The mast of a telepresence robot, an 18 mm tube with wires inside, needs a stiff socket at its foot that fixes its direction and lets it be taken out again. All heights run along the mast from the top of the 4 mm steel seat on which the part stands. The seat has a 20 mm hole with a flat 8.65 mm ahead of the axis. A 5 mm shoulder screw crosses the tube 48 mm up, from side to side of the robot, and the tube's end is 9 mm up. A bought collar with a 24 mm bore closes round the part from 62 to 74 mm. Below the tube, a grommet for a 14 mm hole protects the wires. A push on the robot's tablet brings up to 20 N m. Build rate: 200 a year.

The tube must be held without play but remain removable, and its rotation matters because the mast is bowed. I turn the sleeve from S235 bar, which welds readily to a steel seat.

It is 24 mm outside, to suit the collar, and 75 mm long. The bore is 18.1 mm, and a 2 mm slit, 19 mm deep, lets the collar close the top on the tube. At the full section, 20 N m gives 20,000/918 = 22 MPa.

The cross hole is reamed to 5 mm, so the shoulder screw sets both height and rotation. For that the tube must not touch bottom: the bore's floor is at 8.5 mm, which leaves 0.5 mm under the tube. Below it the way narrows to 14 mm for the grommet.

A spigot 19.7 mm across and 3 mm long, with a flat, enters the seat's hole. It lines the slit up before welding; the cross hole is reamed afterwards.

CAD program (FreeCAD, mm):

```python
"""Mast sleeve."""

import FreeCAD as App
import Part
from FreeCAD import Vector

BREAK = 0.5
PLATE_T = 4
MAST_D = 18
MAST_BORE = MAST_D + 0.1
SLEEVE_D, SLEEVE_L, SLEEVE_FLOOR, SLEEVE_WAY, SLEEVE_PILOT, SLEEVE_FLAT, SLEEVE_SLIT = 24, 75, 8.5, 14, 20, 8.5, (2, 19)
SLEEVE_NOSE = (SLEEVE_PILOT - 0.3, PLATE_T - 1)
FOOT_BOLT_Z, FOOT_BOLT_D = 48, 5  # a shoulder screw in reamed holes holds the bow upright within half a degree

body = Part.makeCylinder(SLEEVE_D / 2, SLEEVE_L)
nose = Part.makeCylinder(SLEEVE_NOSE[0] / 2, SLEEVE_NOSE[1], Vector(0, 0, -SLEEVE_NOSE[1]))
top_edges = [e for e in body.Edges if abs(e.CenterOfMass.z - SLEEVE_L) < 0.01]
body = body.makeChamfer(BREAK, top_edges)
nose = nose.cut(Part.makeBox(SLEEVE_D, SLEEVE_D, PLATE_T, Vector(SLEEVE_FLAT, -SLEEVE_D / 2, -PLATE_T)))
sleeve = body.fuse(nose)

sleeve = sleeve.cut(Part.makeCylinder(SLEEVE_WAY / 2, 2 * SLEEVE_L, Vector(0, 0, -SLEEVE_L / 2)))
sleeve = sleeve.cut(Part.makeCylinder(MAST_BORE / 2, SLEEVE_L - SLEEVE_FLOOR, Vector(0, 0, SLEEVE_FLOOR)))
sleeve = sleeve.cut(Part.makeCone(MAST_BORE / 2, MAST_BORE / 2 + BREAK, BREAK, Vector(0, 0, SLEEVE_L - BREAK)))

slit_r = SLEEVE_SLIT[0] / 2
slit_bottom = SLEEVE_L - SLEEVE_SLIT[1]
slit_top = SLEEVE_L + SLEEVE_SLIT[1]
a = Vector(0, -slit_r, slit_bottom + slit_r)
b = Vector(0, slit_r, slit_bottom + slit_r)
c = Vector(0, slit_r, slit_top)
d = Vector(0, -slit_r, slit_top)
slit = Part.Wire([
    Part.Arc(a, Vector(0, 0, slit_bottom), b).toShape(),
    Part.LineSegment(b, c).toShape(),
    Part.LineSegment(c, d).toShape(),
    Part.LineSegment(d, a).toShape(),
])
sleeve = sleeve.cut(Part.Face(slit).extrude(Vector(SLEEVE_D, 0, 0)))

sleeve = sleeve.cut(Part.makeCylinder(FOOT_BOLT_D / 2, 2 * SLEEVE_D, Vector(0, -SLEEVE_D, FOOT_BOLT_Z), Vector(0, 1, 0)))

result = sleeve.removeSplitter()
Part.show(result)
```
